- The tool-carrying face of a linear axis, 42 mm wide to match its beam.
- Datum: centre of the top face of the bar it rests on. The bar is 10 x 65 mm with R2.5 corners, long side along the travel.
- M5 threads lie below the bar, 8.5 mm either side of centre along the travel, starting 6.6 mm under its top face; the bar has clearance holes for them.
- The fixed beam's top is 3 mm below the datum and must not be touched.
- At the ends of travel, higher blocks limit the plate to 72 mm long.
- Tools use six M5 screws, two rows 32 mm apart at 22.5 mm pitch along the travel, and two 4 mm pins 56 mm apart on the centre line.
- Payload 5 kg, centred; thrust 115 N; 0.8 kN lengthwise in an end impact.
- Make 400 a year.

The beam sets the width of 42 mm and the tool's holes set the length: 68 mm gives the pins, 56 mm apart, 4 mm of metal beyond their hole edges. It is milled from 6061-T6 flat bar in two set-ups and clear anodised.

A pocket 1.5 mm deep fits round the bar with 0.08 mm of total play. It lines the plate up and passes lengthwise impacts to the bar directly. It also lowers the plate, whose underside still clears the beam by 1.5 mm.

At 10 mm thick, the plate gives all six tool screws nearly 10 mm of M5 thread. These holes go right through, so a tool screw may reach at most 10 mm into the plate: beyond 11.5 mm it strikes the beam. Two counterbored M5 screws hold it through the bar, with 2 mm of plate clamped between each head and the bar. The top has a channel 18.5 mm wide and 1 mm deep along its middle. The 4 mm pin holes go through to the pocket.

CAD program (CadQuery, mm):

```python
"""Carriage plate. Its origin is the centre of the underside, 1.5 mm below the brief's datum; y runs along the travel, z up."""

import cadquery as cq

CLEARANCE = {3: 3.4, 4: 4.5, 5: 5.5}
COUNTERBORE = {3: (6, 3.5), 4: (7.5, 4.5), 5: (10, 5.5)}  # ISO 4762 heads
LEAD_IN = 0.3
FIT = 0.04
PLATE_L = 68
PLATE_W = 42
PLATE_T = 10
CHANNEL_W, CHANNEL_DEPTH = 18.5, 1
TOOL_ROWS, TOOL_PITCH, LOCATOR_D, LOCATOR_SPAN = 32, 22.5, 4, 56  # tool face: six M5, and two H7 holes for ISO 2338 pins
PLATE_SCREW_SPAN = 17
CLAMP_L = 65
CLAMP_W = 10
CLAMP_R = 2.5
RECESS = 1.5
UP = (True, True, False)
TOOL_HOLES = [(side * TOOL_ROWS / 2, side * k * TOOL_PITCH) for side in (-1, 1) for k in (-1, 0, 1)]
PLATE_SCREWS = [(0, -PLATE_SCREW_SPAN / 2), (0, PLATE_SCREW_SPAN / 2)]
LOCATORS = [(0, -LOCATOR_SPAN / 2), (0, LOCATOR_SPAN / 2)]


def mouths(face):
    """The edges of all openings in a face."""
    return [edge for wire in face.innerWires() for edge in wire.Edges()]


channel = (
    cq.Workplane("XY", origin=(0, 0, PLATE_T - CHANNEL_DEPTH))
    .box(CHANNEL_W, PLATE_L, CHANNEL_DEPTH, centered=UP)
)

# seat on the bar
seat = (
    cq.Workplane("XY")
    .box(CLAMP_W + 2 * FIT, CLAMP_L + 2 * FIT, RECESS, centered=UP)
    .edges("|Z")
    .fillet(CLAMP_R)
)

plate = (
    cq.Workplane("XY")
    .box(PLATE_W, PLATE_L, PLATE_T, centered=UP)
    .faces("|Z")
    .edges()
    .chamfer(LEAD_IN)
    .cut(channel)
    .cut(seat)
)
plate = plate.newObject(mouths(plate.faces("<Z").val())).chamfer(LEAD_IN)

plate = (
    plate.faces(">Z")
    .workplane(origin=(0, 0, PLATE_T))
    .pushPoints(TOOL_HOLES)
    .cskHole(5, 5 + 2 * LEAD_IN, 90)
)
plate = (
    plate.faces(">Z")
    .workplane(offset=-CHANNEL_DEPTH, origin=(0, 0, PLATE_T))
    .pushPoints(PLATE_SCREWS)
    .cboreHole(CLEARANCE[5], *COUNTERBORE[5])
)
plate = (
    plate.faces(">Z")
    .workplane(offset=-CHANNEL_DEPTH, origin=(0, 0, PLATE_T))
    .pushPoints(LOCATORS)
    .cskHole(LOCATOR_D, LOCATOR_D + 2 * LEAD_IN, 90)
)

result = plate
```
